A drone's arm folds at a joint of two nylon half shells. Closed, they form one cone, and this part squeezes them together. Measure x in mm along the arm, from the wide end of the cone.
- Cone: 43.4 across at x = 0, narrowing 1 in 7 on diameter, 32 long.
- At its wide end the outer half's back flares into the hinge: it leaves the cone at x = 2.1 and stands 0.37 above it at x = 0. There the other half's lugs stop the part.
- External thread M38 x 2 on the outer half, from x = 35 to 47.
- Beyond x = 48 runs the arm's tube, 35 across. Opened, the part must slide out along it by 34 and stay on it.
- The locked joint bends with 46 N m at full thrust.
- It must take up 0.4 on the cone's diameter, for scatter and wear.
- It is worked by hand, and must not unscrew from the motor's vibration.
- 10 to 40 °C, damp and dust. 4,000 a year.

The joint's bending tilts the two shells against each other, so the ring round them works in tension. A moulded ring would carry that across its weld line. This one is turned from 6061-T6 bar, with cone and thread bored in one set-up so that they run true to each other.

It starts at x = 3. Those 3 mm of spare travel, at 1 in 7, take up 0.43 mm of diameter, where 0.4 mm is needed. The lead-in inside the mouth is 2.2 mm long, so that the outer half's flare doesn't cut the travel short: at its end the lead-in's inner edge lies at x = 2.2, just before the flare begins, and the mouth is 0.4 mm deep where the flare stands 0.37 mm high. The edge of a lead-in of 0.6 mm would meet the flare after 1.5 mm, and take up only 0.21 mm. The outside is 47 mm, which leaves a wall of 1.7 mm just inside the mouth, 2.2 mm where the lead-in ends and over 4 mm where the thread begins. The thread runs from 38 to 50, so 9 mm are engaged when the sleeve is new.

A smooth outside would slip in a damp or dusty hand, so it has a fine straight knurl from x = 10 to 34. The grooves are 1 mm apart and only 0.3 mm deep, since the ring's tension pulls across them, and they leave at least 2.2 mm of wall. They are cut before the cone is bored, so that the cone stays round.

The tail narrows to a lip 42 mm across. In it a groove of 38.3 x 2.65 mm holds an O-ring with a 2 mm cord, squeezed by 0.35 mm on the tube. Its drag stops the sleeve from creeping round, and holds it where it is slid. Cone and thread get a dry film of PTFE to ease opening after a rise in temperature.

The part in build123d (millimetres):

```python
"""Lock sleeve."""

import math
from functools import cache
from build123d import *

LEAD_IN = 0.5
SHELL_D = 43.4
SHELL_TAPER = 1 / 7
THREAD_D = 38
THREAD_PITCH = 2
THREAD_X = 35
SPIGOT_X = 47
SLEEVE_D, SLEEVE_L, SLEEVE_LIP = 47, 60, (42, 6)
SLEEVE_MOUTH = 3      # spare travel, worth 0.43 of the cone's diameter: 0.23 of scatter and 0.2 of wear
MOUTH_LEAD_IN = (2.2, 0.4)      # length and depth: clears the outer half's flare to the end of the travel
SLEEVE_KNURL = (10, 34)      # fine and straight, for the hand
KNURL_COUNT, KNURL_DEPTH = 148, 0.3      # 1 mm apart; cut before the cone is bored
DRAG_GROOVE = (38.3, 2.65)
DRAG_X = 57.6


def tan(angle):
    return math.tan(math.radians(angle))


def outline(points, radius=0):
    """A polygon, with its corners rounded."""
    area = sum(a[0] * b[1] - a[1] * b[0] for a, b in zip(points, [*points[1:], points[0]]))
    face = Face(Wire.make_polygon([(x, y, 0) for x, y in (points if area > 0 else points[::-1])]))
    return face.fillet_2d(radius, face.vertices()) if radius else face


def boss(x, y, d, z0, z1, draft=1, plane=Plane.XY):
    """A round boss or core pin, d across at z0, narrowing toward z1."""
    foot = Plane(plane.from_local_coords((x, y, z0)), x_dir=plane.x_dir, z_dir=plane.z_dir * (1 if z1 > z0 else -1))
    length = abs(z1 - z0)
    return Solid.make_cone(d / 2, d / 2 - length * tan(draft), length, foot) if draft else Solid.make_cylinder(d / 2, length, foot)


def about_z(profile):
    """A half section of (radius, z), ready to revolve about Z."""
    return Plane.XZ * outline(profile)


def cone(x):
    """A point of the shells' cone: x and radius."""
    return x, (SHELL_D - x * SHELL_TAPER) / 2


THREAD_MINOR, SLEEVE_THREAD, LIP_X = THREAD_D - 1.08 * THREAD_PITCH, (THREAD_X + SLEEVE_MOUTH, SPIGOT_X + SLEEVE_MOUTH), SLEEVE_L - SLEEVE_LIP[1]
SLEEVE_OUTSIDE = [(SLEEVE_D / 2 - 0.3, SLEEVE_MOUTH), (SLEEVE_D / 2, SLEEVE_MOUTH + 0.3), (SLEEVE_D / 2, 36), (22.8, 46), (21.6, LIP_X - 0.6), (SLEEVE_LIP[0] / 2, LIP_X),
                  (SLEEVE_LIP[0] / 2, SLEEVE_L - LEAD_IN), (SLEEVE_LIP[0] / 2 - LEAD_IN, SLEEVE_L)]
SLEEVE_INSIDE = [(cone(SLEEVE_MOUTH)[1] + MOUTH_LEAD_IN[1], SLEEVE_MOUTH), cone(SLEEVE_MOUTH + MOUTH_LEAD_IN[0])[::-1], cone(THREAD_X + 2)[::-1], (THREAD_D / 2, SLEEVE_THREAD[0]),
                 (THREAD_MINOR / 2, SLEEVE_THREAD[0] + 1), (THREAD_MINOR / 2, SLEEVE_L)]


@cache
def make_lock_sleeve():
    """Aluminium, since a moulded ring would carry the arm's moment across its weld line. Cone and thread have a dry film of PTFE:
    locked cool and warmed by 30 K, it takes about 5 N m more to undo.
    The arm runs along Z here: z is the x measured from the wide end of the cone."""
    groove_d, groove_w = DRAG_GROOVE
    with BuildPart() as sleeve:
        revolve(about_z(SLEEVE_OUTSIDE + SLEEVE_INSIDE[::-1]), Axis.Z)
        add(boss(0, 0, THREAD_D, *SLEEVE_THREAD, 0), mode=Mode.SUBTRACT)
        add(boss(0, 0, groove_d, DRAG_X - groove_w / 2, DRAG_X + groove_w / 2, 0), mode=Mode.SUBTRACT)
        bit = (KNURL_DEPTH + 0.1) * math.sqrt(2)      # a square on its corner, its middle 0.1 outside the sleeve
        with BuildSketch(Plane.XY.offset(SLEEVE_KNURL[0])):
            with PolarLocations(SLEEVE_D / 2 + 0.1, KNURL_COUNT, 180 / KNURL_COUNT):
                Rectangle(bit, bit, 45)
        extrude(amount=SLEEVE_KNURL[1] - SLEEVE_KNURL[0], mode=Mode.SUBTRACT)
    return sleeve.part


result = make_lock_sleeve()
```
